A red position light sits in the raked left wing tip of a drone, and this window covers it while continuing the wing's leading edge. The recess is 76 mm long, turned 38° from the span, 26 mm deep from a datum point 3.4 mm behind and 2.7 mm above the middle of the leading edge, with 19 mm corners; a lamp board that already gives the colour stands on its rear wall. From that datum point, two 6 mm posts for 2.2 mm tapping screws stand 27 mm to each side and 1 mm below, with their tops 3 mm behind it; the window meets rain, dust and 25 m/s of air, has to come off for lamp repair, and is needed 60 times a year.

The light already has its colour, so the window only has to be clear and match a doubly curved edge. At 60 a year I print it in clear resin, which needs no optical mould.

The outside is the wing tip's own surface. The wall behind it is an even 1.3 mm, so the light passes without a thick lens of material in front. Round the edge a gap of 0.18 mm lets it slip into the recess. Left open, that gap would let rain and dust in to the lamp board, and so would the screw holes. Once the window is screwed down, I therefore cover the seam with a bead of neutral-cure silicone about 3 mm wide, and fill the wells over both screw heads with the same. It needs a day to cure before flight; for lamp repair it is cut away, and fresh silicone is laid afterwards.

Thin resin would crack under a screw head. At each screw I leave a solid boss 7.6 mm across, with a seat 2 mm thick that rests on the post. The screw then squeezes the seat against the post and does not bend the window. The head drops into a 4.8 mm well, out of the airflow, and a 2.5 mm hole keeps the thread from biting into the resin.

The model, in CadQuery:

```python
"""Left lens. Clear, with a sunk screw at each end.

Drawn in the wing's frame: x from the middle of the aircraft toward the left tip, y aft, z up from the chord plane. The brief's datum point is LAMP_AT.
"""

import math
import cadquery as cq

FACES = UPPER, LOWER = 1, -1
BOND = 0.09  # half the gap round the lens; silicone over this seam and in the screws' wells, laid at fitting, keeps rain and dust out
PRINT_WALL, PRINT_WEB = 1.3, 2


class Surface:
    """A straight-tapered flying surface: x along the span, y aft, z = 0 its chord plane."""

    def __init__(self, lead, lead_sweep, trail, trail_sweep, upper, lower, tip):
        self.lead = lead  # leading edge at x = 0
        self.lead_sweep = lead_sweep
        self.trail = trail
        self.trail_sweep = trail_sweep
        self.upper = upper  # per cent of the chord, at 1, 4, 9, 16 ... per cent of it; straight from the last to the trailing edge
        self.lower = lower
        self.tip = tip  # x, how far the leading edge has curved back there, the trailing edge forward, and both up

    def le(self, x):
        return self.lead + x * math.tan(math.radians(self.lead_sweep))

    def te(self, x):
        return self.trail + x * math.tan(math.radians(self.trail_sweep))


WING = Surface(-28, 3.65, 394, -2.4, (2.0, 4.1, 6.1, 7.7, 8.8, 9.1, 8.3, 6.4), (1.8, 3.1, 4.0, 4.5, 4.6, 4.2),
               ((1872, 0, 0, 0), (1895, 6, 1, 0), (1920, 19, 3, 0.5), (1950, 41, 7, 1.5), (1980, 68, 12, 3), (2010, 99, 19, 4.5), (2040, 132, 27, 6.5), (2064, 160, 34, 8)))
TRAIL_EDGE = 0.8  # half the thickness of the trailing edge
RIB_TAIL = 14  # the room inside the tip ends this many wall thicknesses short of the trailing edge
LAMP_AT, LAMP, LAMP_TURN = (1942, 135, 4), (76, 26, 19), 38  # datum point, 3.4 behind and 2.7 above the middle of the leading edge; the recess's length, depth from that point, and corners
LENS_SCREWS = (54, 1, -1)
LENS_BOSS = (7.6, 2)
PAN_HEADS = {2.2: (4.2, 1.83), 2.9: (5.5, 2.41)}


def row_at(rows, at):
    """The row at any place, on smooth curves that pass through the given rows and never overshoot them."""
    rates = [[(v - u) / (b[0] - a[0]) for u, v in zip(a, b)] for a, b in zip(rows, rows[1:])]
    inner = [[2 * p * q / (p + q) if p * q > 0 else 0 for p, q in zip(a, b)] for a, b in zip(rates, rates[1:])]
    slopes = [[(3 * r - s) / 2 for r, s in zip(rates[0], inner[0])], *inner, [(3 * r - s) / 2 for r, s in zip(rates[-1], inner[-1])]]
    k = min(max(sum(row[0] <= at for row in rows) - 1, 0), len(rows) - 2)
    step = rows[k + 1][0] - rows[k][0]
    t = (at - rows[k][0]) / step
    return [(1 + 2 * t) * (1 - t) ** 2 * a + t * (1 - t) ** 2 * step * p + t * t * (3 - 2 * t) * b + t * t * (t - 1) * step * q
            for a, b, p, q in zip(rows[k], rows[k + 1], slopes[k], slopes[k + 1])]


def spaced(first, last, count):
    return [first + (last - first) * k / (count - 1) for k in range(count)]


def foil_side(s, face, le, te, grow=0.0, short=0.0):
    """The curve and the straight of one face of an aerofoil, in (y, z). grow moves it outward; it ends short of the trailing edge."""
    heights, chord = s.upper if face == UPPER else s.lower, te - le
    points = [cq.Vector(le, 0)]
    for k, height in enumerate(heights, 1):
        points.append(cq.Vector(le + chord * k * k / 100, face * (TRAIL_EDGE + chord * height / 100)))
    wedge = (cq.Vector(te, face * TRAIL_EDGE) - points[-1]).normalized()
    ways = [cq.Vector(0, face), *[(b - a).normalized() for a, b in zip(points, points[2:])], wedge]
    points = [p + cq.Vector(-way.y, way.x) * (face * grow) for p, way in zip(points, ways)]
    tangents = [cq.Vector(0, 1.1 * points[1].y), wedge * (chord * len(heights) / 50)]
    curve = cq.Edge.makeSpline(points, tangents, parameters=list(range(len(points))), scale=False)
    return curve, cq.Edge.makeLine(points[-1], points[-1] + wedge * ((te - short - points[-1].x) / wedge.x))


def foil(s, le, te, grow=0.0, short=0.0):
    upper, lower = (foil_side(s, face, le, te, grow, short) for face in FACES)
    return cq.Wire.assembleEdges([*upper, cq.Edge.makeLine(upper[1].endPoint(), lower[1].endPoint()), *lower])


def tip_body(s, inset=0.0):
    """The raked tip, or the room inside it."""
    first, last = s.tip[0][0], s.tip[-1][0]
    span = (first + PRINT_WEB, first + 0.75 * (last - first)) if inset else (first, last)
    sections = []
    for x in spaced(*span, 11):
        _, back, ahead, rise = row_at(s.tip, x)
        rake = row_at(s.tip, x + 1)[1] - back
        le, te = s.le(x) + back + inset * (math.hypot(1, rake) - 1), s.te(x) - ahead
        plane = cq.Plane(origin=(x, 0, rise), xDir=(0, 1, 0), normal=(1, 0, 0))
        sections.append(foil(s, le, te, -inset, short=inset * RIB_TAIL).moved(cq.Location(plane)))
    return cq.Workplane(obj=cq.Solid.makeLoft(sections))


def lamp_bay(grow=0.0):
    return (
        cq.Workplane("XY")
        .box(LAMP[0] + 2 * grow, 2 * (LAMP[1] + grow), 60)
        .edges("|Z")
        .fillet(LAMP[2] + grow)
        .rotate((0, 0, 0), (0, 0, 1), LAMP_TURN)
        .translate((LAMP_AT[0], LAMP_AT[1], 0))
    )


LAMP_PLACE = cq.Location(LAMP_AT, (0, 0, 1), LAMP_TURN)
LENS_SEATS = cq.Plane(LAMP_PLACE * cq.Location((0, *LENS_SCREWS[1:]), (1, 0, 0), 90))


def at_seats(d, start, end):
    """A rod at each screw, along its axis from start to end."""
    return (
        cq.Workplane(LENS_SEATS)
        .workplane(offset=start)
        .rarray(LENS_SCREWS[0], 1, 2, 1)
        .circle(d / 2)
        .extrude(end - start)
    )


bosses = at_seats(LENS_BOSS[0], -LENS_BOSS[1], LAMP[1])
lens = (
    tip_body(WING)
    .intersect(lamp_bay(-2 * BOND))
    .cut(tip_body(WING, PRINT_WALL).cut(bosses))
    .cut(at_seats(PAN_HEADS[2.2][0] + 0.6, 0, 10))
    .cut(at_seats(2.5, -LENS_BOSS[1], 0))
)

result = lens
```
